Two upright walls flank the parachute bay of a UAV and hang the body from the wing's spar. Design one that serves both sides; we need 200 a year.

Coordinates: y aft from the wing's leading edge, z up from the belly. The wall stands at 93.5 mm from the centre line, between frames whose facing sides are at y −115.5 and 394.5, on a floor with its top at z 107. Frames and floor are 3 mm thick and take tenons 24 long: at z 152 in the frames, at y −40 and 280 in the floor.

The spar is a 28 mm tube crossing at y 78.2, z 179.7. The deck is no lower than z 200, and z 207 above the spar. Leads and hoses cross the wall at y −8 to 34, z 134 to 164.

Each wall carries 370 N upwards in flight and up to 980 N forwards on the catapult, both through the spar.

The spar passes close under the deck, and that shapes the top edge. A straight edge at z 196 would leave only about 2 mm of wood above the tube. I raise it to z 205 over the spar, with sloping shoulders, which gives 11 mm and still clears the deck.

The wall is 3 mm birch plywood, laser-cut and varnished. The catapult load presses the hole's edge with 980 / (28 × 3) = 12 MPa, which is acceptable for birch. The hole is 28.2 mm, leaving a glue line round the tube.

Three windows lighten the wall, and the front one lets the leads through. I keep them away from the spar: a solid strip 85 mm wide runs from the hole down to the floor, so the load has a straight way into it. Tenons at both ends and along the foot locate the wall while the glue sets. A flat piece fits either side just as it is, moved across; turned end for end, its hole would miss the spar.

The model, in FreeCAD:

```python
"""Bay wall, laid flat: x here is the brief's y (aft), y is its z (up), and z = 0 is the middle of the thickness."""

import FreeCAD as App
import Part
from FreeCAD import Vector

BOND = 0.1
PLY = 3
FRONT_FRAME_Y = -117
REAR_FRAME_Y = 396
CENTRE_FLOOR_Z = 105.5
TENON = 24
BAY_TOP = 196
BAY_TENON_Z = 152
BAY_TENON_Y = (-40, 280)
BAY_HUMP = (205, 32, 58)  # top, and half lengths at top and foot, of the wall over the wing's spar
JOINT_X, JOINT_GAP, WING_Z = 310, 0.6, 172
DIHEDRAL, INCIDENCE = 1, 1.5
WING = dict(span=1410, root=(0, 270, 27), tip=(48, 230, 18), spar=((78, 9.7), (100, 6)), surface=(480, 1350), arm=95, brackets=(210, 435, 660), play=(2, 3.5))
DOUBLER = dict(d=28, wall=1.4, half=150)  # the spar's tube where it crosses the wall


WING_AT = App.Placement(
    Vector(JOINT_X + JOINT_GAP, 0, WING_Z),
    App.Rotation(Vector(0, 1, 0), -DIHEDRAL) * App.Rotation(Vector(1, 0, 0), -INCIDENCE),
)


def spar_point(panel, x):
    (y0, z0), (y1, z1) = panel["spar"]
    return Vector(x, y0 + (y1 - y0) * x / panel["span"], z0 + (z1 - z0) * x / panel["span"])


SLEEVE = WING_AT.multVec(spar_point(WING, 0))  # on the spar's axis; the wall uses its y and z


def block(x, y, width, height, thickness):
    """A box centred on (x, y, 0)."""
    return Part.makeBox(width, height, thickness, Vector(x - width / 2, y - height / 2, -thickness / 2))


def flat(outline, thickness, tenons=(), windows=(), bores=()):
    """A piece cut from sheet, about its middle plane. tenons, windows: (x, y, width, height); bores: (x, y, diameter)."""
    piece = outline.translated(Vector(0, 0, -thickness / 2)).extrude(Vector(0, 0, thickness))
    piece = piece.fuse([block(*tenon, thickness) for tenon in tenons]).removeSplitter()
    cutters = []
    for x, y, width, height in windows:
        window = block(x, y, width, height, thickness)
        corners = [e for e in window.Edges if e.BoundBox.ZLength > thickness / 2]
        cutters.append(window.makeFillet(min(12, width / 3, height / 3), corners))
    for x, y, d in bores:
        cutters.append(Part.makeCylinder(d / 2, thickness, Vector(x, y, -thickness / 2)))
    return piece.cut(cutters).removeSplitter()


front, back, foot = FRONT_FRAME_Y + PLY / 2, REAR_FRAME_Y - PLY / 2, CENTRE_FLOOR_Z + PLY / 2
top, short, long = BAY_HUMP
hump = [(SLEEVE.y + long, BAY_TOP), (SLEEVE.y + short, top), (SLEEVE.y - short, top), (SLEEVE.y - long, BAY_TOP)]
corners = [(front, foot), (back, foot), (back, BAY_TOP), *hump, (front, BAY_TOP), (front, foot)]
outline = Part.Face(Part.makePolygon([Vector(x, y, 0) for x, y in corners]))

result = flat(
    outline,
    PLY,
    tenons=[*((y, BAY_TENON_Z, 2 * PLY, TENON) for y in (front, back)), *((y, foot, TENON, 2 * PLY) for y in BAY_TENON_Y)],
    windows=[(5, 146, 70, 48), (170, 150, 90, 52), (300, 150, 120, 52)],
    bores=[(SLEEVE.y, SLEEVE.z, DOUBLER["d"] + 2 * BOND)],
)
Part.show(result)
```
